- Function: lower bearing of a servo's output gear. It stays still on a plastic post while the steel gear turns round it.
- Datum: the shoulder on the post, z 0, on the gear's axis.
- Post: 4.85 mm diameter, glass-filled nylon, reaching z 2.4, with a 0.3 mm chamfer at its top.
- Gear: a ground recess of 8.00 mm, open downward, from z 0.5 to its ceiling at z 2.5, with a 0.3 mm lead-in at the mouth. The ceiling rests on the bush.
- Load: 123 N sideways at stall. Motion is back and forth, 95° each way, at up to 60 rpm.
- It gets no oil after assembly. Dusty air.
- Yearly need: 50,000.

Slow rocking under load, with no later oiling, suits a porous bronze bush that carries its own oil. The full contact with the gear is about 1.5 mm long, so 123 N gives 123 / (8 x 1.5), or roughly 10 MPa.

It is pressed and sintered as a plain ring, 2.5 mm long. Sintering alone scatters more than the running fit allows, so both diameters are sized afterwards. The outside becomes 7.98 mm, for 0.02 mm of play in the recess. The bore becomes 4.8 mm, which is 0.05 mm tight on the post, enough to keep the bush from turning with the gear.

All four edges have a 0.2 mm chamfer, which keeps any burr from the punches below the end faces. Each chamfer ends in a 0.15 mm flat land, because a punch ground to a feather edge would chip. The lands leave the bore and the outside with square edges, so it is the post's chamfer and the recess's lead-in that let the parts start easily.

The part in CadQuery (millimetres):

```python
"""Lower bush. Each chamfer ends in a land, so that the punches have no feather edge."""

import cadquery as cq

BREAK = 0.1
BUSH_BORE = 4.8
BUSH_D = 8
BUSH_L = 2.5
BUSH_PLAY = 0.02

inner, outer, land, edge = BUSH_BORE / 2, (BUSH_D - BUSH_PLAY) / 2, 1.5 * BREAK, 2 * BREAK
end = [(inner, edge), (inner + land, edge), (inner + land + edge, 0), (outer - land - edge, 0), (outer - land, edge), (outer, edge)]

bush = (
    cq.Workplane("XZ")
    .polyline(end + [(r, BUSH_L - z) for r, z in end[::-1]])
    .close()
    .revolve(360, (0, 0, 0), (0, 1, 0))
)

result = bush
```
